- A guard over one rotor of a 50 g toy quadcopter. It keeps walls and flat hands off the blades from above, and lets air through.
- Datum: rotor axis, level with the mouths of the sockets in the ring's rim.
- The rim has twelve round sockets, equally spaced on a 48.2 mm circle: 1.0 ±0.03 mm wide, 2.4 mm deep, with a lead-in.
- The propeller below is 42 mm across. Its blades reach 0.5 mm above the datum and its hub 1.7 mm.
- The product's height limit leaves 11 mm above the datum.
- A parent pulls the guard off by hand to change a propeller, and presses it back. It must stay on in flight and in upside-down landings.
- 800,000 a year.

Air has to pass, so the guard is mostly gaps: twelve spokes of 0.85 mm and five hoops of 1.0 mm, in PP that bends in a crash. The spokes follow a shallow dome of 66 mm radius, which clears the blade tips by nearly 3 mm. The mould parts along that dome through the middle of the bars, so no slide is needed.

If all twelve legs were tight, a parent would struggle to press them in and pull them out. Only three grip. They are square, 0.8 mm over the flats and 1.1 mm over the corners, so just the corners squeeze into the 1.0 mm socket. With legs and sockets both held to ±0.03 mm, the interference stays between 0.04 and 0.16 mm.

These three legs are 0.7 mm longer and pointed, so they find their sockets first. The other nine are 0.88 mm pins that slip in and locate the rim.

The hoops are spaced to keep out a child's fingertip. Two of them, of 7.35 and 16.7 mm radius, would save bars but leave the centre open, 13.7 mm across, and the blades turn only 5 mm below the inner one. A fingertip would also reach the blade tips through gaps of about 7 mm between the outer one and the ring's 46 mm bore, and a small one would pass the 6 mm openings between the two. So there are three more: one of 3 mm radius, carried by four of the spokes run inward, and two of 12 and 21 mm radius. The widest opening left is the 5 mm hole in the middle, above the hub; the other gaps are under 4 mm.

The price is air: the bars cover 31% of the bore, against 18% with two hoops. The guard still needs a safety test, and a thrust test with all five hoops.

The part in FreeCAD (millimetres):

```python
"""Cage. z runs up the rotor axis from the ground under the quadcopter's feet; the brief's datum is at z = 30.7."""

import math
import FreeCAD as App
import Part
from FreeCAD import Vector

RING_TOP = 30.5
SPOKES, SPOKE_D, HOOP_D, HOOP_RADII = 12, 0.85, 1.0, (3.0, 7.35, 12.0, 16.7, 21.0)    # spaced to keep out a child's fingertip
INNER_SPOKES = 4                    # these run on inward and carry the smallest hoop
DOME_R, DOME_TOP = 66.0, 37.1
LEG_R, LEG_HOLE, LEG_END, LEG_LEAD = 24.1, 1.0, 28.3, 0.3
GRIP_LEGS, LEG_PRESS, LEG_SQUARE, LEG_POINT, LEG_PLAY, SHORT_LEG_END = 3, 0.1, 0.8, 1.1, 0.12, 29.0
COLLAR_H = 0.2

ORIGIN, UP = Vector(0, 0, 0), Vector(0, 0, 1)


def dome_z(r):
    return DOME_TOP - DOME_R + math.sqrt(DOME_R ** 2 - r ** 2)


def turned(*corners):
    """A solid of revolution about z, from corners (r, z)."""
    points = [Vector(r, 0, z) for r, z in corners]
    return Part.Face(Part.makePolygon(points + points[:1])).revolve(ORIGIN, UP, 360)


def cage_leg(grips):
    """A leg from its pointed end to the knee."""
    pin, leg, rim, knee = (LEG_HOLE - LEG_PLAY) / 2, (LEG_HOLE + LEG_PRESS) / 2, RING_TOP + COLLAR_H, dome_z(LEG_R)
    end, shoulder, flat = LEG_END if grips else SHORT_LEG_END, rim - LEG_LEAD + 0.1, LEG_SQUARE / 2
    shank = [(leg, end + LEG_POINT)] if grips else [(pin - 0.01, end + 0.35), (pin, shoulder - 0.2), (leg, shoulder)]
    body = turned((0, end), (pin - 0.12, end), *shank, (leg, rim), (leg + 0.02, knee), (0, knee))
    if grips:
        side = Part.makeBox(LEG_HOLE - flat, 2 * LEG_HOLE, shoulder - end, Vector(flat, -LEG_HOLE, end))
        for k in range(4):
            body = body.cut(side.rotated(ORIGIN, UP, 90 * k))
    return body


def cage_spoke(start):
    """A spoke along the dome, from this radius out to the knee of its leg."""
    centre = Vector(0, 0, DOME_TOP - DOME_R)
    foot = Vector(start, 0, dome_z(start))
    along = Vector(foot.z - centre.z, 0, -start)
    sweep = math.degrees(math.asin(LEG_R / DOME_R) - math.asin(start / DOME_R))
    section = Part.Face(Part.Wire(Part.Circle(foot, along, SPOKE_D / 2).toShape()))
    spoke = section.revolve(centre, Vector(0, 1, 0), sweep)
    knee = Part.makeSphere((LEG_HOLE + LEG_PRESS) / 2 + 0.05, Vector(LEG_R, 0, dome_z(LEG_R)))
    return spoke.fuse(knee)


def make_cage():
    long, short = cage_spoke(HOOP_RADII[0]), cage_spoke(HOOP_RADII[1])
    hoops = [Part.makeTorus(r, HOOP_D / 2, Vector(0, 0, dome_z(r))).rotated(ORIGIN, UP, 180 / SPOKES)
             for r in HOOP_RADII]
    spokes = [(long if k % (SPOKES // INNER_SPOKES) == 0 else short).rotated(ORIGIN, UP, 360 / SPOKES * k)
              for k in range(SPOKES)]
    legs = []
    for k in range(SPOKES):
        leg = cage_leg(grips=k % (SPOKES // GRIP_LEGS) == 0)
        legs.append(leg.translated(Vector(LEG_R, 0, 0)).rotated(ORIGIN, UP, 360 / SPOKES * k))
    cage = hoops[0].multiFuse(hoops[1:] + spokes).removeSplitter()
    return cage.multiFuse(legs).removeSplitter()


result = make_cage()
Part.show(result)
```
